- Guides a clear plastic guard up and down a rail; two sliders to a guard, about 52 mm apart.
- Datum: back of the rail, y forward.
- Rail: aluminium C-profile. Inside it is 14 mm wide from y 2.8 to y 5; the mouth is 10 mm wide and ends at y 6.5.
- Guard: its inner face stands at y 10. Two M3 x 10 screws, 14 mm apart along the rail, come through from the front and reach y 3.5.
- Travel 25 mm at 150 mm/s, up to 1,000 times an hour.
- Side load: about 40 N, if the guide beside the guard's cylinder takes none.
- No lubricant on the rail.
- 1,200 a year.

Dry running on aluminium points to acetal. A T-section does the whole job: its foot runs inside the rail, and its neck passes the mouth and carries the guard 3.5 mm clear of the rail.

I leave 0.15 mm of play at each sliding face. The foot is then 13.7 mm wide and 1.9 mm thick, the neck 9.7 mm wide. That is free enough for two sliders in one rail not to bind.

Each is 20 mm long, which gives room for both screws at 14 mm pitch. The M3 threads are cut straight into the acetal and run right through. Each screw holds in 6.5 mm of it, enough for a light guard.

At 1,200 a year the piece is milled from plate: outline, neck and threads from one side.

The part in OpenSCAD (millimetres):

```openscad
// Guard slider. y = 0 is the back of the rail, as in the brief, but here the front lies toward -y.
// z runs up the rail, from the middle of the slider.

$fn = 96;

HANDS = [-1, 1];  // lower, upper screw
BASE_L = 260;
FRONT_Y = -BASE_L / 2;
GUARD_T = 5;
GUARD_Y = -145;
RAIL_H = 6.5;
RAIL_FLOOR = 2.8;
RAIL_LIP = 1.5;
RAIL_ROOM = 14;
RAIL_MOUTH = 10;
SLIDER_L = 20;
SLIDER_PITCH = 14;
SLIDER_PLAY = 0.15;
eps = 0.01;

foot = RAIL_ROOM / 2 - SLIDER_PLAY;
neck = RAIL_MOUTH / 2 - SLIDER_PLAY;
face = GUARD_Y + GUARD_T - FRONT_Y;
lip = RAIL_LIP - RAIL_H + SLIDER_PLAY;

function mirrored(half) =
    concat(half, [for (k = [len(half) - 1 : -1 : 0]) [-half[k].x, half[k].y]]);

// Hole along +y from a point on the front face.
module bore(point, d, depth) {
    translate(point)
        rotate([-90, 0, 0])
            translate([0, 0, -eps])
                cylinder(d = d, h = depth + eps);
}

module slider() {
    difference() {
        linear_extrude(SLIDER_L, center = true)
            polygon(mirrored([
                [foot, -RAIL_FLOOR - SLIDER_PLAY],
                [foot, lip],
                [neck, lip],
                [neck, face]
            ]));
        for (hand = HANDS)
            bore([0, face, hand * SLIDER_PITCH / 2], 3, -face);
    }
}

slider();
```
